Between a robot's laser scanner and its electronics there has to be a screen that also forms the floor under the scanner's view. The datum is the floor at the robot's middle, with the nose toward −y. The scanner's hood, 80 mm in diameter, comes up at (0, −182) and looks out between heights 209 and 234, over more than a half circle. Four M4 standoffs end at height 201, at (±66, −172) and (±150, −76), and an M6 lamp stands at (28, −241). The front edge drops into a shell's opening at height 195, which is 450 mm wide with a nose of R289. Behind, leads come forward to y −114 in the middle and to −43 at x ±130, and two posts, 20 mm in diameter, stand at (±90, −70). An aluminium deck lies above at 298, out to x ±186; beyond it a cover's roof lies at 304. The cover's sides begin at height 238, where their inside is at x ±221, and lean inward by 3°. From y −26 rearward the shell's edge climbs at 45°, and by y 20 it has shut the gap below the cover; the shell's inside is at x ±227 there. No finger may reach the electronics. Indoor use, 200 a year.

Floor and screen are one vacuum-formed piece of 3 mm ABS, so there is no seam between them for fingers or dust, and the tool stays cheap at 200 a year.

The floor's top is at 204 mm, 5 mm below the scanner's window. The back wall starts at y −132, close behind the hood, and slants back to y −8 at the sides. This keeps it ahead of the leads and 2 mm clear of the posts, and opens the view beyond a half circle. It rises to 296, so only 2 mm stay open under the deck. Outside the deck 8 mm stay open under the cover's roof and 4 mm beside its walls. The screen's sides run back to y 25, past the end of the gap between shell and cover, and up to 10 mm stay open between them and the shell. All of these are too little for a 12 mm test finger to pass.

All walls lean 3° to leave the tool, and the wall's bends are rounded to between 14 and 20 mm so that the sheet does not thin there. A sharp corner at the wall's foot is one that the sheet would bridge and thin at, so the tool has a radius of 3 mm there, the sheet's own thickness, along the back wall and the sides. The ledges at the sides are only 4.1 mm wide on the tool, and the foot takes 2.8 mm of that. The lip's edge is therefore rounded to 4 mm, which is 1 mm on the tool; with 2 mm there, the foot would have room for only 2.3 mm. The sheet is drawn tight over that outward edge and can't bridge it. The front lip reaches down to 187, inside the shell's opening. The router cuts an 84 mm hole round the hood and 5.5 mm holes for the M4 screws, because the plastic grows with heat.

CAD program (FreeCAD, mm):

```python
"""Slot floor."""

import math
import FreeCAD as App
import Part
from FreeCAD import Vector

CLEAR = {3: 3.4, 4: 4.5, 5: 5.5, 6: 6.6, 8: 9.0}
BASE_END, BASE_HALF, BASE_BOW, BASE_CORNER = 268, 231, 295, 85  # the tail mirrors the nose
SHELL_WALL = 3
LAMP_AT = (28, -241)
LAMP_HOLE = CLEAR[6]
SLOT_Z, SLOT_LIP_Z = 204, 187
SLOT_INSET, SLOT_DRAFT, SLOT_EDGE = 7, 3, 4  # a larger edge leaves the side ledges no room for the radius at the wall's foot
SLOT_WALL = [(40, -132), (140, -58), (182, -8)]  # back wall of the slot, from the middle outward
SLOT_WALL_R, SLOT_WALL_Z, SLOT_SIDE_X, SLOT_END_Y = 20, 296, 219, 25  # it shuts the slot off from the electrics, up to the deck and out to the cover
COVER_Z = (238, 307)
SCANNER_Y = -182
SCANNER_HOOD = 80
SCANNER_HOLE = SCANNER_HOOD + 4
SLOT_POSTS = [(k * x, y) for k in (1, -1) for x, y in ((66, SCANNER_Y + 10), (150, -76))]


def plan(inset, z=0):
    """The outline of the base, set in from the shell's outside at height 184."""
    r, half, corner = BASE_BOW - inset, BASE_HALF - inset, BASE_CORNER - inset
    bow_y = BASE_END - BASE_BOW
    x = half - corner  # centre of the corner's arc
    turn = math.acos(x / (r - corner))
    y = bow_y + (r - corner) * math.sin(turn)
    mid_x, mid_y = x + corner * math.cos(turn / 2), y + corner * math.sin(turn / 2)
    end_x, end_y = r * math.cos(turn), bow_y + r * math.sin(turn)
    edges = []
    for k in (1, -1):
        side_a, side_b, mid_a, bow_a, tip, bow_b, mid_b, side_c = [
            Vector(k * px, k * py, z)
            for px, py in (
                (half, -y), (half, y), (mid_x, mid_y), (end_x, end_y),
                (0, BASE_END - inset), (-end_x, end_y), (-mid_x, mid_y), (-half, y),
            )
        ]
        edges += [
            Part.LineSegment(side_a, side_b).toShape(),
            Part.Arc(side_b, mid_a, bow_a).toShape(),
            Part.Arc(bow_a, tip, bow_b).toShape(),
            Part.Arc(bow_b, mid_b, side_c).toShape(),
        ]
    return Part.Wire(edges)


def beside(points, t):
    """The polyline that runs t to the left of the given one."""
    ways = [(b - a).normalize() for a, b in zip(points, points[1:])]
    lefts = [Vector(-w.y, w.x, 0) for w in (ways[0], *ways, ways[-1])]
    return [p + (a + b) * (t / (1 + a.dot(b))) for p, a, b in zip(points, lefts, lefts[1:])]


def rounded(points, radii, z):
    """The closed outline through the points, with a radius at each one between the first and the last."""
    points = [p + Vector(0, 0, z) for p in points]
    edges, at = [], points[0]
    for a, p, b, radius in zip(points, points[1:], points[2:], radii):
        u, v = (a - p).normalize(), (b - p).normalize()
        angle = u.getAngle(v) / 2
        start, end = p + u * (radius / math.tan(angle)), p + v * (radius / math.tan(angle))
        mid = p + (u + v).normalize() * (radius / math.sin(angle) - radius)
        edges += [Part.LineSegment(at, start).toShape(), Part.Arc(start, mid, end).toShape()]
        at = end
    edges += [Part.LineSegment(at, points[-1]).toShape(), Part.LineSegment(points[-1], points[0]).toShape()]
    return Part.Wire(edges)


def block(x, y, z):
    """A box between the limits given for each axis."""
    return Part.makeBox(x[1] - x[0], y[1] - y[0], z[1] - z[0], Vector(x[0], y[0], z[0]))


def slot_body(inset, bottom):
    """The floor of the scanner's slot with the terrace behind it, as a solid; set in by the wall it is the forming tool."""
    lean, floor, rear = math.tan(math.radians(SLOT_DRAFT)), SLOT_Z - inset, 60
    wall = [*SLOT_WALL, (SLOT_SIDE_X, SLOT_WALL[-1][1]), (SLOT_SIDE_X, rear)]
    wall = [Vector(x, y, 0) for x, y in [(-x, y) for x, y in wall[::-1]] + wall]
    wall = beside(wall, inset - (SLOT_Z - floor + 2) * lean)

    low = SLOT_INSET + inset + (bottom - SLOT_LIP_Z) * lean
    body = Part.makeLoft([plan(low, bottom), plan(low + (floor - bottom) * lean, floor)], True, True)
    body = body.makeFillet(SLOT_EDGE - inset, [e for e in body.Edges if e.CenterOfMass.z > floor - 0.01])

    height = SLOT_WALL_Z + 10 - floor
    outlines = []
    for rise in (0, height):
        d = inset + rise * lean
        radii = [SLOT_WALL_R - d, SLOT_WALL_R - d, SLOT_WALL_R + d, 14 - d]
        outlines.append(rounded(beside(wall, rise * lean), radii[::-1] + radii, floor - 2 + rise))
    terrace = Part.makeLoft(outlines, True, True)
    body = body.fuse(terrace).removeSplitter()
    body = body.cut(block((-BASE_END, BASE_END), (rear - 10, BASE_END + 10), (0, COVER_Z[1])))
    if inset:  # the tool's radius at the wall's foot, as large as the sheet is thick; it follows the wall from side to side
        foot = Vector(0, SLOT_WALL[0][1] + inset, floor)
        edge = min(body.Edges, key=lambda e: e.CenterOfMass.distanceToPoint(foot))
        body = body.makeFillet(inset, [edge])
    return body


def make_slot_floor():
    floor = slot_body(0, SLOT_LIP_Z).cut(slot_body(SHELL_WALL, SLOT_LIP_Z - 1))
    floor = floor.common(block((-BASE_END, BASE_END), (-BASE_END, SLOT_END_Y), (0, SLOT_WALL_Z)))
    holes = [(0, SCANNER_Y, SCANNER_HOLE)]
    holes += [(x, y, CLEAR[5]) for x, y in SLOT_POSTS]
    holes += [(*LAMP_AT, LAMP_HOLE)]
    for x, y, d in holes:
        floor = floor.cut(Part.makeCylinder(d / 2, 3 * SHELL_WALL, Vector(x, y, SLOT_Z - 2 * SHELL_WALL)))
    return floor


result = make_slot_floor()
Part.show(result)
```
